A ceramic split sleeve lines up two fibre ferrules inside an LC adapter. Two of these parts, end to end at the optical plane, house it; an adapter has two sleeves, so 2,000,000 are needed a year. Lengths in mm from the optical plane, along the ferrule's axis.

- Sleeve: 1.62 outside, 6.8 long, centred on the plane. It floats 0.08 to 0.12 a side and 0.1 to 0.5 endways in the pair, and must not follow a withdrawn ferrule, which drags it with up to 2.5 N.
- Ferrule: 1.249 across, entering from the far end.
- LC plug: outside 2.87 to 2.97, entry 1.4 to 1.5, end at 4.0 to 4.1.
- Housing: a 2.97 hole with a 3.75 counterbore. A plate clamps the pair there and leaves 0.3 of length to each part.
- Our moulding fills walls of 0.8 or more.

Outside 2.92 and inside 1.80, for 0.09 of float a side, leave a wall of 0.56. Our moulding won't fill that. Turning two million a year would mean chips and burrs in a ferrule's path, so I cold-form the tube from brass C260 wire, then tumble and wash it.

The shape suits the punch: a blind bore about two diameters deep, pierced at its end, with no undercut. The bore stops at 3.5, so a pair gives the 6.8 sleeve 0.2 of end play. Beyond it a square lip with a 1.42 mouth overlaps the sleeve by 0.1 a side and holds it back, while the ferrule passes freely. A 0.2 chamfer guides the ferrule in.

At the optical plane a collar, 3.7 by 0.3, drops into the counterbore and takes the clamping. The bore flares there by 0.3, so that a leaning sleeve finds its way in when the second tube goes on.

The part in CadQuery (millimetres):

```python
"""Sleeve tube. Half the room of a split sleeve, from the optical plane along +z."""

import cadquery as cq

TUBE_D, TUBE_END, TUBE_CHAMFER, MOUTH_D = 2.92, 4.04, 0.2, 1.42
BORE_D, BORE_END = 1.8, 3.5  # a square lip keeps the sleeve
COLLAR_D = 3.7
COLLAR_T = 0.3
FUNNEL = 0.3  # leads a leaning sleeve into the bore

outer, mouth, bore = TUBE_D / 2, MOUTH_D / 2, BORE_D / 2
tube = (
    cq.Workplane("XZ")
    .polyline([
        (bore, FUNNEL), (bore + FUNNEL, 0), (COLLAR_D / 2, 0), (COLLAR_D / 2, COLLAR_T), (outer, COLLAR_T),
        (outer, TUBE_END), (mouth, TUBE_END), (mouth, BORE_END), (bore, BORE_END),
    ])
    .close()
    .revolve(360, (0, 0, 0), (0, 1, 0))
    .faces(">Z").edges().chamfer(TUBE_CHAMFER)
)

result = tube
```
